Raise a spinning laser scanner above the roof of an equipment housing. Datum: the roof's surface, on the centreline, level with the rear pair of M4 threads. These are 106 mm to each side, with a second pair 98 mm ahead.

- Scanner: 109 mm across, 0.9 kg, axis 53 ahead, optical centre 39 above its base. One M6 screw from below, and two 4 mm pins 38 mm before and behind it.
- It must see down to 15 degrees all round. Antenna domes, 144 across and 98 high, stand 344 mm to each side.
- Camera, 90 x 25 mm, looking forward 165 up, on two M3 screws 45 apart. Its USB plug enters at the middle of its back.
- A camera bracket below it: M3 screws at 51 each side, 34 and 88 up.
- Leads rise through the roof 28 ahead. Guard tubes run 102 mm out, 13 above the roof.

A hand may push the scanner with 100 N. 100 a year.

The antenna domes set the height. With the scanner's base 181 mm above the roof, its optical centre is at 220 and the domes stay about 18 degrees below its horizon.

One blank of 2 mm 5052-H32, laser cut and folded, makes top, flanks, front and feet. The flanks splay from 99 mm apart at the top to 191 at the roof, inside the guard tubes. The feet slip under these, so the tower is screwed down first.

A push of 100 N at the scanner's top, 262 mm up, gives 26 N m, or about 134 N at each foot screw. At 10.5 mm from the fold, on a foot 32 mm wide, that is 66 MPa.

The back stays open. A hand reaches the scanner's screw and the leads there. Below the camera the flanks turn inward as braces, which carry the four self-clinching M3 nuts for the bracket. Slots in the flanks save a little weight.

The part in CadQuery (millimetres):

```python
"""Tower. X is forward, Y left, Z up; the brief's datum lies at X 92, Y 0, Z 598."""

import math
import cadquery as cq

SIDES = (1, -1)  # left, right
CLEAR = {3: 3.4, 4: 4.5, 5: 5.5, 6: 6.6, 8: 8.4}
CLINCH = {3: 4.2, 4: 5.4, 6: 8.7}  # holes for self-clinching nuts
KIT_T = 2
ROOF_Z = 598
WING_ROOT = (149, ROOF_Z + KIT_T)
TOWER_TOP, TOWER_FRONT, TOWER_REAR, TOWER_HEEL, TOWER_TOP_Y, TOWER_FOOT_Y = 779, 213, 90, 76, 49.5, 95.5
TOWER_SCREWS = [(x, s * 106) for x in (92, 190) for s in SIDES]
LIDAR_X = 145
LIDAR_PINS = 38
CAMERA_Z = 763
CAMERA_SCREWS = 22.5
BRACKET_SCREWS = [(s * 51, z) for s in SIDES for z in (632, 686)]


def between(a, b, at):
    """The second number of the point on the line a to b whose first number is at."""
    return a[1] + (b[1] - a[1]) * (at - a[0]) / (b[0] - a[0])


def tower_y(z):
    return between((TOWER_TOP, TOWER_TOP_Y), (WING_ROOT[1], TOWER_FOOT_Y), z)


def polygon(points):
    return cq.Face.makeFromWires(cq.Wire.makePolygon(points, close=True))


def outline(corners):
    """A flat face through corners (x, y, z); a fourth number rounds that corner."""
    face = polygon([cq.Vector(c[:3]) for c in corners])
    for radius in sorted({c[3] for c in corners if len(c) > 3}):
        spots = [cq.Vector(c[:3]) for c in corners if c[3:] == (radius,)]
        face = face.fillet2D(radius, [v for v in face.Vertices() if any((v.Center() - p).Length < 1e-4 for p in spots)])
    return face


def hand(corners, side):
    return [(c[0], side * c[1], *c[2:]) for c in corners]


def both(half):
    """A symmetric outline from its one half."""
    return [*half, *hand(reversed(half), -1)]


def on_face(face, point):
    return face.distance(cq.Vertex.makeVertex(*point.toTuple())) < 1e-3


def folded(t, radius, inward, base, *flanges):
    """Sheet metal. base is a panel's outline on one skin, and the metal lies toward inward of it.
    Each flange is (number of the panel that it hangs on, its outline on the same skin); its first two corners lie on the bend line.
    A third item (from, to, depth) is a slot that interrupts the bend."""
    skins, normals, cuts, bends = [outline(base)], [cq.Vector(inward).normalized()], [[]], []
    for parent, corners, *slot in flanges:
        a, b = cq.Vector(corners[0][:3]), cq.Vector(corners[1][:3])
        along, middle, skin = (b - a).normalized(), (a + b) * 0.5, outline(corners)
        normal = normals[parent]

        # directions from the bend line into the parent and into the flange
        ways = []
        for face in (skins[parent], skin):
            way = face.normalAt().cross(along).normalized()
            ways.append(way if on_face(face, middle + way * 2) else way * -1)
        back, out = ways

        angle = (back * -1).getAngle(out)
        axis = (back * -1).cross(out).normalized()
        closing = out.dot(normal) > 0
        skin_r = radius + t if closing else radius
        setback = skin_r * math.tan(angle / 2)
        skins.append(skin)
        normals.append(normal * math.cos(angle) + axis.cross(normal) * math.sin(angle))
        cuts.append([])

        marks = [a, *[a + along * s for each in slot for s in each[:2]], b]
        for run in zip(marks[::2], marks[1::2]):
            edge = [p + back * setback for p in run]
            section = polygon([*edge, *[p + normal * t for p in reversed(edge)]])
            centre = edge[0] + normal * (skin_r if closing else -skin_r)
            bends.append(cq.Solid.revolve(section, math.degrees(angle), centre, centre + axis))

        for panel, into in ((parent, back), (len(skins) - 1, out)):
            strips = [(a, b, setback), *[(marks[1], marks[2], each[2]) for each in slot]]
            for end, way in ((a, along * -1), (b, along)):
                goes_on = on_face(skins[panel], end + way * (t + 8) + into * (setback / 2 + 0.3))
                # a relief, or the corner trimmed
                if goes_on or slot:
                    strips.append((end, end + way * t, setback + t))
                if not goes_on:
                    strips.append((end, end + way * (t + 16), setback))
            for p, q, deep in strips:
                cuts[panel].append(polygon([p - into * 0.5, q - into * 0.5, q + into * deep, p + into * deep]))

    panels = []
    for skin, normal, strips in zip(skins, normals, cuts):
        for strip in strips:
            skin = max(skin.cut(strip).Faces(), key=lambda f: f.Area())
        panels.append(cq.Solid.extrudeLinear(skin, normal * t))
    return panels[0].fuse(*panels[1:], *bends, tol=1e-4).clean()


foot, waist = WING_ROOT[1], 699


def side(x, z, *radius):
    return x, tower_y(z), z, *radius


def heel(z):
    return between((TOWER_TOP, TOWER_REAR), (foot, TOWER_HEEL), z)


flank = [
    side(TOWER_REAR, TOWER_TOP), side(TOWER_FRONT - 6, TOWER_TOP), side(TOWER_FRONT - 4, TOWER_TOP - 8),
    side(TOWER_FRONT - 4, waist), side(TOWER_FRONT, waist), side(TOWER_FRONT, foot + 8),
    side(206, foot + 8), side(206, foot), side(174, foot), side(174, foot + 8),
    side(108, foot + 8), side(108, foot), side(TOWER_HEEL, foot), side(heel(724), 724),
    side(heel(735) - 9, 730, 5), side(heel(735) - 9, 740, 5), side(heel(746), 746),
]
brow = [
    (TOWER_FRONT, -44, TOWER_TOP),
    *both([
        (TOWER_FRONT, 44, TOWER_TOP), (TOWER_FRONT, 48, TOWER_TOP - 8),
        (TOWER_FRONT, tower_y(waist) - 4, waist + 1, 2), (TOWER_FRONT, 36, waist + 1),
    ])[:-1],
]
feet = [
    (k + 1, hand([side(a, foot), side(b, foot), (b, 115, foot, 4), (a, 115, foot, 4)], s))
    for k, s in enumerate(SIDES) for a, b in ((TOWER_HEEL, 108), (174, 206))
]
braces = [
    (k + 1, hand([
        side(TOWER_FRONT, waist), side(TOWER_FRONT, foot + 8), (TOWER_FRONT, 44, foot + 8, 2),
        (TOWER_FRONT, 44, waist - 10, 6), (TOWER_FRONT, 36, waist - 1),
    ], s))
    for k, s in enumerate(SIDES)
]
top = both([side(TOWER_REAR, TOWER_TOP), side(TOWER_FRONT, TOWER_TOP)])
tower = cq.Workplane(obj=folded(
    KIT_T, KIT_T, (0, 0, -1), top, *[(0, hand(flank, s), (20, 84, 4.5)) for s in SIDES], (0, brow), *feet, *braces
))

# Cuts through the sheet start behind it and run out past its skin
REACH = 4.5
behind = TOWER_FRONT - REACH
front = cq.Workplane("YZ", origin=(behind, 0, 0))


def window(corners):
    return cq.Solid.extrudeLinear(outline(corners), cq.Vector(2 * REACH, 0, 0))


# Chevron slots in the flanks, and a hole in each heel tab
chevrons = [(x, -down) for x in range(102, 178, 25) for down in (21, 110)]
leg, slope = math.hypot(24, 26), math.degrees(math.atan2(26, 24))
for s in SIDES:
    plane = cq.Plane(
        origin=(0, s * TOWER_TOP_Y, TOWER_TOP),
        xDir=(1, 0, 0),
        normal=(0, foot - TOWER_TOP, s * (TOWER_TOP_Y - TOWER_FOOT_Y)),
    )
    tower = tower.cut(
        cq.Workplane(plane).workplane(offset=-3)
        .pushPoints([(x + 12, v - 13) for x, v in chevrons]).slot2D(leg + 4.5, 4.5, -slope).extrude(6)
        .pushPoints([(x + 12, v - 39) for x, v in chevrons]).slot2D(leg + 4.5, 4.5, slope).extrude(6)
        .pushPoints([(heel(735) - 2, -45.5)]).circle(4 / 2).extrude(6)
    )

    # Windows and slots in the front
    tower = tower.cut(window(hand([(behind, 59, 676, 1), (behind, 59, 617, 2), (behind, 80, 617, 2), (behind, 64, 676, 1)], s)))
    for (y1, z1), (y2, z2) in (((42, 742), (38, 713)), ((29, 745), (24, 713))):
        tower = tower.cut(
            front.pushPoints([(s * (y1 + y2) / 2, (z1 + z2) / 2)])
            .slot2D(math.hypot(y1 - y2, z1 - z2) + 6, 6, math.degrees(math.atan2(z1 - z2, s * (y1 - y2))))
            .extrude(2 * REACH)
        )
tower = tower.cut(window(both([(behind, 16, 747, 3), (behind, 9, 711, 3)])))

# Screw holes in the feet
tower = tower.cut(
    cq.Workplane("XY", origin=(0, 0, foot - REACH)).pushPoints(TOWER_SCREWS).circle(CLEAR[4] / 2).extrude(2 * REACH)
)

# Lidar screw and pins
tower = tower.cut(
    cq.Workplane("XY", origin=(0, 0, TOWER_TOP - REACH))
    .pushPoints([(LIDAR_X, 0)]).circle(CLEAR[6] / 2).extrude(2 * REACH)
    .pushPoints([(LIDAR_X + s * LIDAR_PINS, 0) for s in SIDES]).circle(4.2 / 2).extrude(2 * REACH)
)

# Camera and bracket
tower = tower.cut(
    front.pushPoints([(s * CAMERA_SCREWS, CAMERA_Z) for s in SIDES]).circle(CLEAR[3] / 2).extrude(2 * REACH)
    .pushPoints([(0, CAMERA_Z)]).circle(14 / 2).extrude(2 * REACH)  # takes the USB plug
    .pushPoints(BRACKET_SCREWS).circle(CLINCH[3] / 2).extrude(2 * REACH)
)

result = tower
```
